- This ring sets the distance between a wrist joint's output bearing and its gear ring, and holds the two concentric.
- Datum: the joint's output face. The bearing's face lies at 11, the gear ring's at 29.
- Each neighbour has a pilot 65.99 across and 2.5 long that enters this part.
- Each joint face is sealed by an O-ring 66 × 1; there is grease inside.
- On a 75.5 circle pass eight M4 screws (from 22.5°, every 45°) and two M3 screws (90° and 270°). A 4 mm dowel at 180° is held by this part and clocks both neighbours.
- The M4 screws clamp the stack with 4 kN each.
- Room: it passes through a bore of 85; the gear ring reaches in with a body 59 across.
- Yearly need: 600.

Concentricity is the real task, so one straight bore of 66 takes both pilots and is cut in one chucking. The ring is turned from 6061-T6 tube and is 18 long.

A groove 1.4 wide and 0.75 deep at each end of the bore holds the 1 mm O-ring, squeezed by a quarter. Between groove and screw hole 1.1 mm remains. The outside is 82: that leaves 1 mm beyond the M4 holes and 1.5 a side in the 85 bore.

The clamp is 8 × 4 = 32 kN. At the grooved end faces about 1,330 mm² carry it, or 24 MPa, which is low for this alloy.

The screw holes are clear, 4.5 and 3.4. Only the dowel's hole is reamed, to 3.98, so the pin stays here when the stack comes apart.

CAD program (CadQuery, mm):

```python
"""Small spacer."""

import math
import cadquery as cq

PRESS = 0.01  # a side, on a pressed shaft
GEAR_GROOVE_W = 1.4
GEAR_GROOVE_H = 0.75
GEAR_PIN_D = 4
GEAR_PIN_ANGLE = 180
CARTRIDGE_ANGLES = (90, 270)
CLEAR = {2.5: 2.9, 3: 3.4, 4: 4.5, 5: 5.5, 6: 6.6, 8: 9}  # ISO 273


class Joint:
    """A joint's sizes. z runs from the housing's output face toward its cap, x along its branch."""

    def __init__(s):
        s.plate_z = s.seat_z - 2 * s.flange_t  # front plate, then the motor housing's flange
        s.cup_z = 1 + s.roller_w
        s.plate_r = s.gear_r - 1.5


class Small(Joint):
    gear_r, gear_pcd, gear_n, gear_m = 42.5, 75.5, 8, 4  # size 20
    seat_z, flange_t = 39, 3.5
    roller_w = 10
    spline_t, spacer_r = 3, 33


SMALL = Small()


def polar(r, angle):
    return r * math.cos(math.radians(angle)), r * math.sin(math.radians(angle))


def spaced(n):
    """n angles at even steps, none of them on +x."""
    return [(k + 0.5) * 360 / n for k in range(n)]


def spacer_outline(j):
    """One bore takes the pilots of bearing and circular spline, with an O-ring at each end."""
    z0, z1, groove = j.cup_z, j.plate_z - j.spline_t, j.spacer_r + GEAR_GROOVE_W
    return [
        (j.spacer_r, z0 + GEAR_GROOVE_H),
        (groove, z0 + GEAR_GROOVE_H),
        (groove, z0),
        (j.plate_r, z0),
        (j.plate_r, z1),
        (groove, z1),
        (groove, z1 - GEAR_GROOVE_H),
        (j.spacer_r, z1 - GEAR_GROOVE_H),
    ]


def spacer(j):
    r = j.gear_pcd / 2
    top = cq.Workplane("XY", origin=(0, 0, j.plate_z - j.spline_t))
    return (
        cq.Workplane("XZ")
        .polyline(spacer_outline(j))
        .close()
        .revolve(360, (0, 0, 0), (0, 1, 0))
        .edges(cq.selectors.RadiusNthSelector(-1))
        .chamfer(0.3)
        .copyWorkplane(top)
        .pushPoints([polar(r, a) for a in spaced(j.gear_n)])
        .hole(CLEAR[j.gear_m])
        .copyWorkplane(top)
        .pushPoints([polar(r, a) for a in CARTRIDGE_ANGLES])
        .hole(CLEAR[3])
        .copyWorkplane(top)
        .pushPoints([polar(r, GEAR_PIN_ANGLE)])
        .hole(GEAR_PIN_D - 2 * PRESS)
    )


result = spacer(SMALL)
```
